- Protects the angle sensor on each joint of a robot hand, and the point where its leads leave.
- Sensor: a disc 10 mm across and 2.4 mm high on a flat face, with a rotor that turns in its middle. Two ears, 1.6 mm wide and 0.8 mm high, reach 6.2 mm from the axis on opposite sides.
- Three leads of 0.4 mm leave along the face, square to the ears. They are to be sealed in poured epoxy, which must not reach the rotor.
- The face is the rounded end of a cheek, 17 mm across. At some joints another cover begins 9 mm from the axis on the leads' side. At the others a slot for the leads, 3.6 mm wide, goes through the face on that side, from 7 or 7.5 mm from the axis outward.
- Glued on; knocks from handling only.
- Forty-five a year.

Pouring resin over the whole sensor would lock its rotor. A hollow shell keeps the rotor free, and only the lead tunnel is filled.

The shell is half an ellipsoid, 14.6 mm across and 5.4 mm high, so it stays inside the 17 mm cheek and has no edge to catch. Its cavity, 10.5 mm across and 2.7 mm high, leaves 0.3 mm over the sensor. A shallow cross slot clears the ears, with about 0.7 mm of wall at their ends.

On the leads' side a smaller dome merges with the first and ends 8.6 mm from the axis, short of the neighbouring cover. A tunnel 2.8 mm wide and 1.3 mm high runs through it, and the epoxy in it grips the leads. Nothing in the shell holds a thin resin there: the tunnel opens into the cavity, where gaps of 0.25 mm round the sensor and 0.3 mm over it lead to the rotor, and at some joints the slot in the face opens its floor. Both ways are therefore closed before the epoxy is poured. The shell is glued on with a non-sag epoxy, and a bead of it, 1 mm long and heaped to about 1.6 mm, is worked under, between and over the leads just outside the sensor, so that the tunnel's roof beds in it. Where there is a slot, a strip of polyimide tape is first laid over it, under the leads, from 6.5 to 9 mm from the axis. Once the glue is hard, the joint is turned with the tunnel's mouth up and the remaining 2 mm of tunnel are poured full, before any neighbouring cover goes on.

It is printed in amber resin, standing on the rim that will be glued.

The part in FreeCAD (millimetres):

```python
"""Dome."""

import math

import FreeCAD as App
import Part
from FreeCAD import Vector

POT_D = 10
POT_H = 2.4
PEG_R = 5.4
POT_EAR = (1.6, 0.8)
DOME_R, DOME_H, DOME_TAIL = 7.3, 5.4, (5, 3.6, 3.4)
DOME_TUNNEL = (2.8, 1.3)
UP = Vector(0, 0, 1)


def half_ellipsoid(x, r, height):
    """The upper half of an ellipsoid that stands on the floor at x."""
    centre, side, top = Vector(x, 0, 0), Vector(x + r, 0, 0), Vector(x, 0, height)
    arc = Part.Ellipse(side, top, centre).toShape(0, math.pi / 2)
    wire = Part.Wire([arc, Part.makeLine(top, centre), Part.makeLine(centre, side)])
    return Part.Face(wire).revolve(centre, UP, 360)


def slot(length, width, height):
    """A slot along y, with length between the centres of its ends."""
    r, y = width / 2, length / 2
    wire = Part.Wire([
        Part.makeLine(Vector(r, -y, 0), Vector(r, y, 0)),
        Part.Arc(Vector(r, y, 0), Vector(0, y + r, 0), Vector(-r, y, 0)).toShape(),
        Part.makeLine(Vector(-r, y, 0), Vector(-r, -y, 0)),
        Part.Arc(Vector(-r, -y, 0), Vector(0, -y - r, 0), Vector(r, -y, 0)).toShape(),
    ])
    return Part.Face(wire).extrude(Vector(0, 0, height))


dome = half_ellipsoid(0, DOME_R, DOME_H)
dome = dome.fuse(half_ellipsoid(-DOME_TAIL[0], *DOME_TAIL[1:])).removeSplitter()
dome = dome.cut(Part.makeCylinder(POT_D / 2 + 0.25, POT_H + 0.3))
# room for the potentiometer's ears
dome = dome.cut(slot(2 * PEG_R, POT_EAR[0] + 0.5, POT_EAR[1] + 0.25))
# the leads' tunnel; non-sag glue closes its inner end before it is poured full
dome = dome.cut(Part.makeBox(2 * DOME_R, DOME_TUNNEL[0], DOME_TUNNEL[1],
                             Vector(-2 * DOME_R, -DOME_TUNNEL[0] / 2, 0)))

result = dome.removeSplitter()
Part.show(result)
```
